Needed: a cover that keeps water and grass out of a belt drive, right behind two mower wheels. 10,000 a year.

Datum: outer face of the steel drive plate, midway between the axles; x along, z outward, in mm.
- Plate: 272 × 52, M4 threads at (±128, ±8), locating holes of 4.1 at (±128, 0), one of them slotted.
- Axles: 15 mm, at x ±82.5.
- Inside: pulleys of 43 mm diameter reach z 26.5; one pulley's hub, 22.3 across, reaches z 33.5. A bearing block's flange reaches x -117.5.
- Outside: the tyres' inner faces lie at z 35, screw heads on the wheels at z 32. Within 92 mm diameter round each axle the wheel is hollow.
- A rubber V-ring on each axle needs a flat running face at z 38.
- A foam gasket, 3 thick and 4 wide, should be squeezed to 2.
- Brackets for floor sensors, 28 wide, are held by the same M4 screws.

The room is tight: one hub ends 1.5 mm short of the tyres. So the cover is a flat box, 242 × 51 mm and 30 mm high, which clears the screw heads by 2 mm. Two domes rise from it into the hollow wheels. Their flat tops at 38 mm are the faces for the V-rings, with 17 mm holes that clear the axles by 1 mm all round. The cover therefore carries no bearing load.

I mould it in glass-filled PBT, which holds its shape when wet, so the sealing faces stay flat. The top wall is 2.5 mm, and the sides clear the pulleys by about 1.5 mm.

An ear at each end takes the screws. Pads under the ears stand on the plate and hold the rim 2 mm off it, so the gasket's squeeze doesn't depend on how hard the screws are tightened. A peg under each ear centres the holes on the axles. The ears are 28 mm wide, to seat the sensor brackets.

CAD program (CadQuery, mm):

```python
"""Belt cover. Origin on the drive plate, z outward. Pads under its ears set the gasket's squeeze, and two pegs locate it. A V-ring runs on each dome."""

import math
import cadquery as cq

AXLE_X = 82.5
CORNER_R = 1.3
PLATE, PLATE_Y, PLATE_T = (272, 52), 108, 4
PLATE_OUT = PLATE_Y + PLATE_T
COVER, COVER_CORNER, COVER_Y, COVER_WALL = (242, 51), 8.2, 142, 2.5
V_RING_Y = 150
V_RING_HOLE = 17
COVER_GAP = 2
EAR_X, EAR_W, EAR_T, EAR_SCREWS = 128, 28, 4.5, (-8, 8)
COVER_PEGS = [(-EAR_X, 0), (EAR_X, 0)]
COVER_SCREWS = [(x, v) for x, _ in COVER_PEGS for v in EAR_SCREWS]
AXLES = [(-AXLE_X, 0), (AXLE_X, 0)]


def slope(degrees):
    return math.tan(math.radians(degrees))


def cone(radius, z0, z1, draft, points):
    """A round boss or hole at each point from z0, where it has that radius, narrowing toward z1."""
    high = abs(z1 - z0)
    solid = cq.Solid.makeCone(radius, radius - high * slope(draft), high, cq.Vector(0, 0, z0), cq.Vector(0, 0, z1 - z0))
    return cq.Workplane("XY").pushPoints(points).eachpoint(lambda loc: solid.moved(loc))


def drafted_box(x, y, radius, z0, z1, grow):
    """A box with round corners, of half sizes x and y at z0, whose sides stand out by grow at z1."""
    wide, narrow, more = (z1, z0, grow) if grow > 0 else (z0, z1, 0)
    section = cq.Sketch().rect(2 * (x + more), 2 * (y + more)).vertices().fillet(radius + more)
    return (
        cq.Workplane(cq.Plane((0, 0, wide), (1, 0, 0), (0, 0, narrow - wide)))
        .placeSketch(section)
        .extrude(abs(z1 - z0), taper=math.degrees(math.atan(abs(grow / (z1 - z0)))))
    )


def dome_feet(z):
    """Selects the circles where the domes meet the flat at z."""
    return cq.selectors.BoxSelector((-AXLE_X - 15, -15, z - 0.1), (AXLE_X + 15, 15, z + 0.1))


def cover_room():
    """The belt's room, with a dome and a hole for each axle."""
    floor, face = COVER_Y - COVER_WALL - PLATE_OUT, V_RING_Y - PLATE_OUT
    section = (
        cq.Sketch()
        .polygon([
            (0, floor - 1),
            (14.3, floor - 1),
            (14.1, face - COVER_WALL),
            (V_RING_HOLE / 2 + 0.05, face - COVER_WALL),
            (V_RING_HOLE / 2, face),
            (0, face),
            (0, floor - 1),
        ])
        .vertices(cq.selectors.NearestToPointSelector((14.1, face - COVER_WALL, 0)))
        .fillet(CORNER_R)
    )
    boss = cq.Workplane("XZ").placeSketch(section).revolve(360, (0, 0, 0), (0, 1, 0)).val()
    return (
        drafted_box(COVER[0] / 2 - 2.2, COVER[1] / 2 - 2.2, COVER_CORNER - 2.2, COVER_GAP, floor, -0.35)
        .faces(">Z").edges().fillet(CORNER_R)
        .union(cq.Workplane("XY").pushPoints(AXLES).eachpoint(lambda loc: boss.moved(loc)))
        .edges(dome_feet(floor)).fillet(CORNER_R + COVER_WALL)
    )


def ear_holes():
    return cone(2.45, EAR_T, 0, 1, COVER_SCREWS)


deep, ear_end = COVER_Y - PLATE_OUT, PLATE[0] / 2 - 1
cover = (
    drafted_box(COVER[0] / 2, COVER[1] / 2, COVER_CORNER, COVER_GAP, deep, -0.35)
    .faces(">Z").edges().fillet(CORNER_R + COVER_WALL)
    .union(cone(16.8, deep - 1, V_RING_Y - PLATE_OUT, 1.5, AXLES))
    .edges(dome_feet(deep)).fillet(CORNER_R)
    .faces(">Z").edges().fillet(CORNER_R + COVER_WALL)
    .union(drafted_box(ear_end, EAR_W / 2, 4, COVER_GAP, EAR_T, -0.05))
)
for side in (-1, 1):
    pad = drafted_box(6.25, EAR_W / 2, 4, COVER_GAP, 0, -0.05)
    cover = cover.union(pad.translate((side * (ear_end - 6.25), 0, 0)))

result = (
    cover
    .cut(cover_room())
    .cut(ear_holes())
    .union(cone(1.98, 0, 0.5 - PLATE_T, 2, COVER_PEGS))
)
```
